- Front door that carries a machine's operating panel; 40 a year, indoors.
- Bay 561.5 x 685 mm, with a post on the right and another door on the left. All positions are x, y from its centre.
- 6 mm pivots above and below at x = 262.75, 10 mm behind the face, in 8 mm bushes with 2.5 mm flanges.
- Magnetic catch, 60 N, under the top rail at x = -235.75; poles 24 mm behind the face.
- Monitor behind the door, 350 x 304 mm, at 37.75, 149.5, on two brackets spot-welded to the door's back.
- Keyboard flap, 438 x 174 mm, flush, at 30.75, -160.5; it turns on pivots in the rear cover and needs 3 mm gaps.
- Five 22 mm panel devices at y = -31.5, x = -60.25, 1.75, 53.75, 105.75 and 196.75. The last is 58 mm tall.
- Rear cover, 447 x 676 mm, centred on x = 30.75, with M3 threads at x = -119.25 and 180.75 in its top and bottom, 12 mm behind the face.
- Flush pull, body 39.8 x 103.8 mm.
- These parts weigh about 11 kg.

Nearly half of this door is openings, so its stiffness has to come from the edges. It is a laser-cut and folded pan of 1.5 mm DC01, 555.5 x 679 mm, with 20 mm flanges all round. The weakest place is the strip between the flap and the hinge edge, only 25 mm wide, and the flange beside it stiffens it.

With the door's own 3 kg the pivots carry 14 kg, about 230 mm out. That pulls sideways with 14 x 9.81 x 230 / 679 = 47 N at each, little for an 8 mm bush in the flange.

The screen opening is 314 x 276 mm and hides the monitor's edges by 18 and 14 mm. The flap's opening is 444 x 180 mm, for its 3 mm gaps. Five 22.3 mm holes take the devices; the tall one clears screen and flap openings by 14 and 10 mm.

The pull's opening lies near the free edge, 8 mm clear of the rear cover. Four 3.4 mm holes in the flanges hold that cover, so no screw shows in front. A folded tab at the top meets the catch.

CAD program (build123d, mm):

```python
"""Control door."""

import math
from collections import namedtuple
from itertools import product as every
from build123d import *

X, Y, Z, ORIGIN = Vector(1, 0, 0), Vector(0, 1, 0), Vector(0, 0, 1), (0, 0, 0)
CUT = Mode.SUBTRACT


def pair(half, about=0):
    """The two values that lie half to either side of about."""
    return (about - half, about + half)


def grid(xs, ys, zs):
    """Every point with one of these x, y and z."""
    return list(every(*(v if isinstance(v, (tuple, list)) else (v,) for v in (xs, ys, zs))))


CLEARANCE = {3: 3.4, 4: 4.5, 5: 5.5, 6: 6.6, 8: 9, 10: 11}
LENGTH, DEPTH, HEIGHT = 2120, 1180, 1750
TUBE = 40
SILL_Z, WAIST_Z, END_WAIST_Z, HEAD_Z = 105, 985, 925, HEIGHT - TUBE  # undersides of the rails
POST_X = (LENGTH - TUBE) / 2
INNER_Y = DEPTH / 2 - TUBE
UPPER_MULLIONS, LOWER_MULLIONS = (-510, 585), (-770, -120, 530)
SHEET, BEND_R, DOOR_DEPTH = 1.5, 1.5, 20
DOOR_GAP = 3
DOOR_SPLIT_X = 5  # between the chamber door and the control door
PIVOT_IN, PIVOT_DEPTH, BUSH_D = 15, 10, 8  # from the hinge edge and from the face
CATCH_IN = 42
STRIKE_W, STRIKE_H, STRIKE_DEPTH = 40, 18, 24  # the tab that a catch pulls on
PANEL_SCREW_IN = 40
PANEL_LUG_SCREW = 15
PULL_W, PULL_H, PULL_IN, PULL_RIM = 48, 112, 57, 4
SCREEN, SCREEN_AT = (314, 276), (322, 1517)
BUTTON_Z, BUTTON_HOLE = 1336, 22.3  # IEC 60947-5-1 panel hole
BUTTONS = {"Key switch": 224, "Reset button": 286, "Stop button": 338, "Start button": 390, "Power button": 481}
FLAP_OPENING, FLAP_AT = (444, 180), (315, 1207)
CONSOLE_SCREW_X = 150
Leaf = namedtuple("Leaf", "piece side across heights hinge")
UPPER, LOWER = (WAIST_Z + TUBE, HEAD_Z), (SILL_Z + TUBE, WAIST_Z)
END_UPPER, END_LOWER = (END_WAIST_Z + TUBE, HEAD_Z), (SILL_Z + TUBE, END_WAIST_Z)


def bays(mullions):
    posts = sorted((-POST_X, *mullions, POST_X))
    return [(a + TUBE / 2, b - TUBE / 2) for a, b in zip(posts, posts[1:])]


def halves(bay, split):
    return (bay[0], split + DOOR_GAP / 2), (split - DOOR_GAP / 2, bay[1])


FRONT_UPPER, FRONT_LOWER = bays(UPPER_MULLIONS), bays(LOWER_MULLIONS)
REAR_UPPER, REAR_LOWER = bays([-x for x in UPPER_MULLIONS]), bays([-x for x in LOWER_MULLIONS])
FRONT_PAIR, REAR_PAIR, END_PAIR = halves(FRONT_UPPER[1], DOOR_SPLIT_X), halves(REAR_UPPER[1], sum(REAR_UPPER[1]) / 2), halves(pair(INNER_Y), 0)
LEAVES = {
    "narrow panel": Leaf("Narrow panel", "front", FRONT_LOWER[0], LOWER, 0),
    "load door": Leaf("Load door", "front", FRONT_UPPER[0], UPPER, -1),
    "chamber door": Leaf("Chamber door", "front", FRONT_PAIR[0], UPPER, -1),
    "control door": Leaf("Control door", "front", FRONT_PAIR[1], UPPER, 1),
    "unload door": Leaf("Unload door", "front", FRONT_UPPER[2], UPPER, 1),
    "generator door": Leaf("Lower door", "front", FRONT_LOWER[1], LOWER, -1),
    "pump door": Leaf("Lower door", "front", FRONT_LOWER[2], LOWER, 1),
    "stop door": Leaf("Stop door", "front", FRONT_LOWER[3], LOWER, -1),
    "right front door": Leaf("End door", "right", END_PAIR[0], END_UPPER, -1),
    "right rear door": Leaf("End door", "right", END_PAIR[1], END_UPPER, 1),
    "front fan door": Leaf("Front fan door", "right", END_PAIR[0], END_LOWER, -1),
    "rear fan door": Leaf("Rear fan door", "right", END_PAIR[1], END_LOWER, 1),
    "left rear door": Leaf("End door", "left", END_PAIR[0], END_UPPER, -1),
    "left front door": Leaf("End door", "left", END_PAIR[1], END_UPPER, 1),
    "rear gas door": Leaf("Gas door", "left", END_PAIR[0], END_LOWER, -1),
    "front gas door": Leaf("Gas door", "left", END_PAIR[1], END_LOWER, 1),
    "unload panel": Leaf("Unload panel", "rear", REAR_UPPER[0], UPPER, 0),
    "right service door": Leaf("Service door", "rear", REAR_PAIR[0], UPPER, -1),
    "left service door": Leaf("Service door", "rear", REAR_PAIR[1], UPPER, 1),
    "load panel": Leaf("Load panel", "rear", REAR_UPPER[2], UPPER, 0),
    "mains panel": Leaf("Mains panel", "rear", REAR_LOWER[0], LOWER, 0),
    "exhaust panel": Leaf("Exhaust panel", "rear", REAR_LOWER[1], LOWER, 0),
    "vent panel": Leaf("Vent panel", "rear", REAR_LOWER[2], LOWER, 0),
    "inlet panel": Leaf("Inlet panel", "rear", REAR_LOWER[3], LOWER, 0),
}


def facing(at=ORIGIN, z=Z, x=None):
    """The place at a point, with its z axis and, if it matters, its x axis."""
    return Plane(at, x_dir=x or (Y if abs(z.X) > 0.9 else X), z_dir=z).location


def plate(xs, ys, zs, r=0, mode=Mode.ADD):
    """A rectangle between these limits, with corners of radius r, extruded along z."""
    with BuildSketch(Plane.XY.offset(min(zs))) as outline:
        with Locations((sum(xs) / 2, sum(ys) / 2)):
            Rectangle(abs(xs[1] - xs[0]), abs(ys[1] - ys[0]))
        if r:
            fillet(outline.vertices(), r)
    extrude(outline.sketch, abs(zs[1] - zs[0]), dir=Z, mode=mode)


def sketch_of(corners, plane):
    """An outline of corners (u, v) or (u, v, radius)."""
    with BuildSketch(plane) as outline:
        Polygon(*[corner[:2] for corner in corners], align=None)
        for u, v, r in (corner for corner in corners if len(corner) == 3):
            fillet(outline.vertices().sort_by_distance((u, v, 0))[0], r)
    return outline.sketch


def prism(corners, along, limits, mode=Mode.ADD):
    """An outline, extruded along X (u, v = y, z), Y (x, z) or Z (x, y)."""
    plane = Plane.YZ if along == X else Plane.XZ if along == Y else Plane.XY
    extrude(sketch_of(corners, Plane(along * min(limits), plane.x_dir, plane.z_dir)), abs(limits[1] - limits[0]), dir=along, mode=mode)


def folded(path, t, along, limits, r=None):
    """Sheet of thickness t on the left of a path with square bends of inside radius r, or else t, extruded like a prism."""
    r = r or t
    points = [Vector(*p) for p in path]
    lefts = [Z.cross((b - a).normalized()) for a, b in zip(points, points[1:])]
    near, far = [path[0]], [tuple(points[0] + lefts[0] * t)[:2]]
    for point, before, after in zip(points[1:], lefts, lefts[1:]):
        turns_left = before.cross(after).Z > 0
        near.append((point.X, point.Y, r + t if turns_left else r))
        far.append((*tuple(point + (before + after) * t)[:2], r if turns_left else r + t))
    prism([*near, path[-1], tuple(points[-1] + lefts[-1] * t)[:2], *far[::-1]], along, limits)


def rod(d, length, starts=(ORIGIN,), way=Z, mode=Mode.ADD):
    with Locations(*[facing(start, way) for start in starts]):
        Cylinder(d / 2, length, align=(Align.CENTER, Align.CENTER, Align.MIN), mode=mode)


def drill(d, depth, mouths=(ORIGIN,), way=-Z):
    rod(d, depth, mouths, way, CUT)


def clear(m, depth, mouths, way=-Z):
    """Clearance holes for screws of thread m."""
    drill(CLEARANCE[m], depth, mouths, way)


def strike(flange, along, middle):
    """A tab folded in from the edge of a pan's flange, which lies that far from the pan's middle."""
    path = [(flange, -2 * (BEND_R + SHEET)), (flange, -STRIKE_DEPTH), (flange - math.copysign(STRIKE_H, flange), -STRIKE_DEPTH)]
    folded(path[::-1] if flange > 0 else path, SHEET, along, pair(STRIKE_W / 2, middle))


def on_lugs(leaf):
    """The rear panels are screwed from outside, to lugs on the rails."""
    return leaf.side == "rear" and not leaf.hinge


def leaf_size(leaf):
    return leaf.across[1] - leaf.across[0] - 2 * DOOR_GAP, leaf.heights[1] - leaf.heights[0] - 2 * DOOR_GAP


def on_leaf(name, across, height, z=0):
    """A point of the cabinet's side, from the middle of that leaf's face."""
    return (across - sum(LEAVES[name].across) / 2, height - sum(LEAVES[name].heights) / 2, z)


def fixing_xs(leaf):
    """Where a door's pivots or a panel's screws stand along its top and bottom edges."""
    half = leaf_size(leaf)[0] / 2
    return (leaf.hinge * (half - PIVOT_IN),) if leaf.hinge else pair(half - PANEL_SCREW_IN)


def lug_screws(leaf):
    return grid(fixing_xs(leaf), pair(leaf_size(leaf)[1] / 2 + DOOR_GAP - PANEL_LUG_SCREW), 0)


def from_free_edge(leaf, distance):
    return -leaf.hinge * (leaf_size(leaf)[0] / 2 - distance)


def pan(width, height, depth=DOOR_DEPTH):
    """A sheet with its face on z = 0 and four flanges folded back."""
    corner = BEND_R + SHEET
    folded([(width / 2, -depth), (width / 2, 0), (-width / 2, 0), (-width / 2, -depth)], SHEET, Y, pair(height / 2 - corner))
    folded([(height / 2, -depth), (height / 2, 0), (-height / 2, 0), (-height / 2, -depth)], SHEET, X, pair(width / 2 - corner))


def leaf_pan(name):
    """A leaf's pan, with the holes for its pivots and pull, or for its screws. A door that serves either hand has a strike at both ends."""
    leaf = LEAVES[name]
    width, height = leaf_size(leaf)
    pan(width, height)
    if on_lugs(leaf):
        drill(CLEARANCE[6], SHEET, lug_screws(leaf))  # a size up, for the scatter of the weldment
    else:
        drill(BUSH_D, height, grid(fixing_xs(leaf), height / 2, -PIVOT_DEPTH), -Y)
    if leaf.hinge:
        opening((PULL_W - 2 * PULL_RIM, PULL_H - 2 * PULL_RIM), (from_free_edge(leaf, PULL_IN), 0))
        for hand in sorted({other.hinge for other in LEAVES.values() if other.piece == leaf.piece}):
            strike(hand * leaf.hinge * height / 2, X, from_free_edge(leaf, CATCH_IN))


def opening(size, at=ORIGIN, r=2):
    plate(pair(size[0] / 2, at[0]), pair(size[1] / 2, at[1]), (-SHEET, 0), r, CUT)


height = leaf_size(LEAVES["control door"])[1]
flap = on_leaf("control door", *FLAP_AT)
with BuildPart() as door:
    leaf_pan("control door")
    opening(SCREEN, on_leaf("control door", *SCREEN_AT))
    opening(FLAP_OPENING, flap)
    drill(BUTTON_HOLE, SHEET, [on_leaf("control door", x, BUTTON_Z) for x in BUTTONS.values()])
    clear(3, height, grid(pair(CONSOLE_SCREW_X, flap[0]), height / 2, -PIVOT_DEPTH - 2), -Y)

result = door.part
```
